Closes one side of a robot's elbow. The two sides are mirror images.

- Datum: elbow axis, x toward the small end, z = 0 on the arm's flat rim.
- Rim outline: arcs of radius 98 at x = 0 and 60 at x = 207, joined by tangents.
- Beneath it a belt and shaft ends run up to z = 19.5; on the other side there are cables and an earth screw instead, up to z = 23.1.
- A steel strip, top at z = 33.6, has M5 nuts at x = ±44, y = 0. Steel sleeves, 7 mm outside and 2 mm long, go round the screws; one screw also holds a hose clip.
- A snap plug for a 10 mm hole in sheet of 0.8 to 3.2 mm goes at x = 117, y = 0.
- Users may add two cable clamps, each on two M3 screws 32 mm apart. Until then nothing may be open.
- Knocks and leaning hands; indoors.
- 60 a year.

A shallow shell, 36 mm deep and 365 long, suits vacuum forming: at 60 a year one simple tool is enough. ABS is tough against knocks and comes in the finished colour.

The top is 2.4 mm thick, so its inside rests on the strip at 33.6 mm. Forming stretches the sheet to about 1.5 times the area inside the rim: 2.4 mm sheet would end about 1.6 mm thick on average, so start from 3 mm sheet, over a tool that shapes the inside. The top touches the tool first and thins least; the sides end thinner than drawn. Sides lean by 3° to leave the tool, and the top edge is rounded by 14 mm so that the sheet does not thin sharply there.

ABS creeps under a tight screw. The screw holes are 7.2 mm, for the steel sleeves, and a spot, 0.4 mm deep in a 2.4 mm top, leaves the wall as thick as the sleeves are long. Formed sheet varies, so cut each spot until 2 mm of wall is left, whatever its depth.

The clamp places are shallow slots at x = 88, y = ±51. Their 3.4 mm holes stop 1 mm short of the inside, to be drilled through when wanted. All features are symmetrical about the x axis, so one cover fits both sides.

The part in CadQuery (millimetres):

```python
"""Elbow cover."""

import math
import cadquery as cq


def polar(radius, angle, centre=(0, 0)):
    return centre[0] + radius * math.cos(math.radians(angle)), centre[1] + radius * math.sin(math.radians(angle))


def row(pitch, count, centre=0):
    return [centre + pitch * (k - (count - 1) / 2) for k in range(count)]


def teardrop(plane, big, small, length, inset=0):
    """Two radii, `length` apart along X, and their tangents."""
    angle = math.degrees(math.acos((big - small) / length))
    big, small, end = big - inset, small - inset, (length, 0)
    return (
        plane.moveTo(*polar(big, angle))
        .threePointArc((-big, 0), polar(big, -angle))
        .lineTo(*polar(small, -angle, end))
        .threePointArc((length + small, 0), polar(small, angle, end))
        .close()
    )


ELBOW_DROP = (98, 60, 207)
ELBOW_RIM = 112
ELBOW_SIDE = 148
ELBOW_SCREWS = [(x, 0) for x in row(88, 2)]
ELBOW_MARKS, ELBOW_PORT = [(88, 51), (88, -51)], (117, 0)
COVER_T, COVER_EDGE, MARK_SIZE, MARK_DEPTH, MARK_HOLES = 2.4, 14, (44, 12), 0.8, row(32, 2)
KNOCK_OUT_T, COVER_PORT = 1, 10  # a knock-out keeps a floor; a plug closes each port

COVER_DRAFT = 3
COVER_SPOT = 0.4
COVER_SLEEVE = (5.3, 7, COVER_T - COVER_SPOT)  # it takes a cover screw's pull in place of the ABS
COVER_DEPTH = ELBOW_SIDE - ELBOW_RIM


def cover_form(inset=0, below=0):
    """A cheek cover as a solid, or the tool inside it."""
    rim = cq.Workplane("XY", origin=(0, 0, -below))
    return (
        teardrop(rim, *ELBOW_DROP, inset - below * math.tan(math.radians(COVER_DRAFT)))
        .extrude(COVER_DEPTH - inset + below, taper=COVER_DRAFT)
        .faces(">Z")
        .edges()
        .fillet(COVER_EDGE - inset)
    )


shell = cover_form().cut(cover_form(COVER_T, 1))

result = (
    shell.copyWorkplane(cq.Workplane("XY", origin=(0, 0, COVER_DEPTH)))
    .pushPoints(ELBOW_MARKS)
    .slot2D(*MARK_SIZE)
    .cutBlind(-MARK_DEPTH)
    .pushPoints([(x + dx, y) for x, y in ELBOW_MARKS for dx in MARK_HOLES])
    .hole(3.4, COVER_T - KNOCK_OUT_T)
    .pushPoints(ELBOW_SCREWS)
    .cboreHole(COVER_SLEEVE[1] + 0.2, 11, COVER_SPOT)
    .pushPoints([ELBOW_PORT])
    .hole(COVER_PORT)
)
```
